Design the left end board of a bathroom cabinet 636 mm high. It shows on the outside, carries a door and one end of a shelf, and brings up to 500 N from a stone deck down to the floor board.

Datum: inner face; y back from the cabinet's front, z up from the lower edge.
- Floor board: z = 0 to 18, y = 10 to 589.
- Flat top rails: z = 618 to 636, y = 0 to 70 and 519 to 589.
- Upright wall rail: y = 571 to 589, z = 425 to 495.
- Corner blocks under the deck, screwed on at y = 143 and 446, z = 627.
- Back sheet, 6 mm: rear face at y = 595, edge not to show.
- Edge strip in front: y = 0 to 10.
- Hinge plates at y = 55, z = 111 and 525, screws 32 mm apart, for a 2 kg door.
- Shelf pins, 5 mm, at y = 137 and 543, 37.5 N each, height adjustable.
- The deck ends 20.5 mm outside the datum.

Yearly need: 500. Humid air.

Everything attaches from the inner face and the outer face is on show, so no hole may break through. Ash-veneered plywood 18 mm thick leaves 6 mm behind the 12 mm dowel holes and 3 mm behind the 15 mm screw pilots. It also keeps its 585 mm depth in damp air, which solid wood would not.

The board is sawn, then bored and rebated on the router from one side. Ten 8 mm dowels locate the floor board and rails. The four in the floor board have 201 mm² in shear, so 500 N is 2.5 MPa even without the glue. A rebate 10 mm wide and 6 mm deep hides the back sheet's edge. Four rows of pin holes at 32 mm pitch, from z = 54 to 150, let the shelf be moved. The hinge plates get pilot holes at their own pattern.

CAD program (FreeCAD, mm):

```python
"""Left side. Origin on the inner face."""

import FreeCAD as App
import Part
from FreeCAD import Vector

T = 18  # case plywood, rails and frames
THIN = 6  # back, panels and drawer bottoms
DOWEL_D = 8
DOWEL_IN = 11
SMALL, LARGE = 3.5, 4  # wood screws
PILOT, PILOT_DEPTH = {SMALL: 2.5, LARGE: 2.8}, 15
GAP = 3
FRONT_H = 196
ROW = FRONT_H + GAP
DOOR_H = 3 * ROW - GAP
CASE_H = DOOR_H + 2 * GAP + 2 * T
CASE_D = 595
BACK_Y, REBATE, LIP = CASE_D - THIN, 10, 10
TOP_RAIL = 70
RAIL_DOWELS = (22, 54)
HANG_Z = 460
HANG_DOWELS = (-20, 20)
BOTTOM_DOWELS = (42, 202, 394, 554)
BLOCK = 90
EAR_L = 34
BLOCK_SCREW = BLOCK - EAR_L / 2
PIN_D, PIN_Y, PIN_Z = 5, (137, 543), (54, 86, 118, 150)  # 32 mm system holes
CUP_Z = (90 - DOOR_H / 2, DOOR_H / 2 - 90)
PLATE_Y = T + 37
PLATE_SCREWS = (-16, 16)

SIDE_DOWELS = ([(y, T / 2) for y in BOTTOM_DOWELS] + [(y, CASE_H - T / 2) for y in (*RAIL_DOWELS, *[BACK_Y - y for y in RAIL_DOWELS])]
               + [(BACK_Y - T / 2, HANG_Z + z) for z in HANG_DOWELS])

blocks = (TOP_RAIL + BLOCK_SCREW, BACK_Y - TOP_RAIL - BLOCK_SCREW)
plates = [CASE_H / 2 + cup + z for cup in CUP_Z for z in PLATE_SCREWS]


def holes(points, diameter, depth):
    return [Part.makeCylinder(diameter / 2, depth, Vector(0, y, z), Vector(-1, 0, 0)) for y, z in points]


outline = [(0, LIP), (-T, LIP), (-T, CASE_D), (-REBATE, CASE_D), (-REBATE, BACK_Y), (0, BACK_Y)]
wire = Part.makePolygon([Vector(x, y, 0) for x, y in outline + outline[:1]])
side = Part.Face(wire).extrude(Vector(0, 0, CASE_H))

result = side.cut(
    holes(SIDE_DOWELS, DOWEL_D, DOWEL_IN + 1)
    + holes([(y, z) for y in PIN_Y for z in PIN_Z], PIN_D, 10)
    + holes([(y, CASE_H - T / 2) for y in blocks], PILOT[LARGE], PILOT_DEPTH)
    + holes([(PLATE_Y, z) for z in plates], PILOT[SMALL], PILOT_DEPTH)
)
Part.show(result)
```
